One side of a circuit board lane: boards ride on its belt and are clamped against it. Sizes in mm; X from the middle, heights from the boards' underside.

- Boards: up to 460 long, held by 5 of their edge, pressed up with at most 362 N.
- Clamp bar: 1.21 thick, 530 long, rises 8; guided by shoulder screws (8 x 5) at X ±170, height -22.
- Belt: 3 wide, 1 thick. Pulleys: 62 at X 885, height -32, on a NEMA 17 motor behind the rail; 20 at X -913, height -11.
- Shaft bracket behind: spigot 10.9 at X -885, screw at X -865, height -32.
- Posts behind: X ±440, screws 22 apart, height -70.
- Sensors: X ±282, height -28; M8 x 1 at X 330, height -70.
- Covers: end walls at X ±923, open from height -32 to 35 for the boards and the small pulley; floor rising outward at 45°, to -56 at X ±921.
- 600 a year.

Belt, clamp bar and lip all need true faces along one line, so the rail is milled from a single flat bar of 6061-T6, 1,842 long. The body is 12 thick, and what guides the board is left standing on the lane side.

- A ledge 3.5 deep carries the 3 mm belt. Past the large pulley a short ledge hands the board on.
- The lip is 5 deep, 3 thick and 540 long. Even with a board only 50 long, clamping bends it with 362 x 5/(50 x 3²/6) = 24 MPa.
- Two pads 3.7 high leave 1.3 under the shoulder screws' heads, in which the 1.21 bar slides.

The rail is 66 high, with two feet 24 deeper. They put the posts' screws below the belt's return run.

The motor's screw heads are sunk by 4, because the pulley turns close to the face. The lower end corners are bevelled by 5 to clear the covers' sloping floor.

With only the bores for the motor and the bracket's spigot, the rail can't be mounted or fitted out. So it also has these holes, at the places given above; threaded ones are drawn at the thread's outside diameter:

- From the lane side, M6 and 9.5 deep in the body for the shoulder screws of the small pulley and the clamp bar. The clamp bar's two are opened to 8.5 through the pads.
- Two of 3.4 for the motor's M3 screws, on a diagonal of its 31 square, sunk 6 wide and 4 deep from the lane side.
- M3, 5.5 deep from the lane side, for the sensors at X ±282.
- Right through, M5 for the posts and the bracket, and M8 x 1 for the sensor at X 330.

CAD program (CadQuery, mm):

```python
"""Fixed rail. The belt runs on the ledge, a short ledge hands the board on, and the clamp bar slides on two pads up to the lip.

The boards' underside is at Z 900, and the lane lies toward +Y. Threaded holes are drawn at the thread's outside diameter.
"""

import cadquery as cq

NEMA_PILOT = 22
BOARD_Z = 900
LANE_RAIL_X, LANE_RAIL_Z, LANE_RAIL_T, LEDGE, LIP = (-921, 921), (844, 910), 12, 3.5, 5  # SMEMA: a board is held by 5 of its edge
RAIL_FOOT = ((305, 460), 820)
RAIL_BEVEL = 5
DRIVE_X, IDLE_X, EDGE_PULLEYS, EDGE_BELT = 885, -913, (62, 20), (1, 3)  # the large pulleys keep their shaft below the 25 that is left free for parts under a board
BELT_Z = BOARD_Z - EDGE_BELT[0] - EDGE_PULLEYS[0] / 2
LEDGE_SPANS, LIP_SPANS = ((IDLE_X + 14, DRIVE_X - 24), (893, BOARD_Z - EDGE_BELT[0])), ((-270, 270), (BOARD_Z + 7, LANE_RAIL_Z[1]))
SHAFT_WAY = (11, 4)
RAIL_SEAT = (NEMA_PILOT + 0.1, 2.5)
CLAMP_SLOTS = 340
CLAMP_PIN_Z = 878
CLAMP_GAP = 3.7
IDLE_Z = BOARD_Z - EDGE_BELT[0] - EDGE_PULLEYS[1] / 2
NEMA_HOLES = 31
RAIL_POSTS, POST_SCREWS, RAIL_BOLT_Z = 880, 22, 830
BOARD_SENSORS, BOARD_SENSOR_Z, HOME_SENSOR_X = 564, 872, 330


def about(centre, size):
    return centre - size / 2, centre + size / 2


RAIL_RELIEF = {LIP: [LIP_SPANS], CLAMP_GAP: [(about(x, 14), about(CLAMP_PIN_Z, 14)) for x in about(0, CLAMP_SLOTS)],
               LEDGE: [LEDGE_SPANS, ((DRIVE_X + 22, LANE_RAIL_X[1]), (893, BOARD_Z - 0.2))]}  # what stands out toward the lane, by its height

# two feet, which are screwed on below the belt's lower run, and ends bevelled clear of the covers' floors
((inner, outer), sole), end, (edge, top) = RAIL_FOOT, LANE_RAIL_X[1], LANE_RAIL_Z
half = [(end, top), (end, edge + RAIL_BEVEL), (end - RAIL_BEVEL, edge), (outer, edge), (outer, sole), (inner, sole), (inner, edge)]

rail = (
    cq.Workplane("XZ")
    .polyline(half + [(-x, z) for x, z in reversed(half)])
    .close()
    .extrude(LANE_RAIL_T)
    .edges("|Y")
    .edges(cq.selectors.BoxSelector((-outer - 1, -LANE_RAIL_T, edge - 1), (outer + 1, 0, edge + 1)))
    .fillet(10)
)

for high, islands in RAIL_RELIEF.items():
    for (x0, x1), (z0, z1) in islands:
        rail = rail.union(cq.Workplane("XY").box(x1 - x0, high, z1 - z0, centered=False).translate((x0, 0, z0)))

pins = [(x, CLAMP_PIN_Z) for x in about(0, CLAMP_SLOTS)]
motor_screws = [(DRIVE_X + u, BELT_Z - u) for u in about(0, NEMA_HOLES)]
post_screws = [(u, RAIL_BOLT_Z) for x in about(0, RAIL_POSTS) for u in about(x, POST_SCREWS)]
holes = [  # diameter, where it starts in Y, depth and centres
    (8.5, CLAMP_GAP, CLAMP_GAP, pins),  # the shoulders' way through the pads
    (6, 0, 9.5, pins + [(IDLE_X, IDLE_Z)]),  # M6, shoulder screws
    (6, 0, 4, motor_screws),  # sinks their heads
    (3.4, 0, LANE_RAIL_T, motor_screws),
    (3, 0, 5.5, [(x, BOARD_SENSOR_Z) for x in about(0, BOARD_SENSORS)]),  # M3
    (5, 0, LANE_RAIL_T, post_screws + [(20 - DRIVE_X, BELT_Z)]),  # M5, posts and shaft bracket
    (8, 0, LANE_RAIL_T, [(HOME_SENSOR_X, RAIL_BOLT_Z)]),  # M8 x 1
]
for wide, start, depth, centres in holes:
    rail = rail.cut(cq.Workplane("XZ", origin=(0, start, 0)).pushPoints(centres).circle(wide / 2).extrude(depth))

d, deep = RAIL_SEAT
result = (
    rail.copyWorkplane(cq.Workplane("XZ", origin=(0, -LANE_RAIL_T, 0)))
    .pushPoints([(-DRIVE_X, BELT_Z)])
    .hole(SHAFT_WAY[0])
    .copyWorkplane(cq.Workplane("XZ", origin=(0, -LANE_RAIL_T, 0)))
    .pushPoints([(DRIVE_X, BELT_Z)])
    .cboreHole(17, d, deep)
)
```
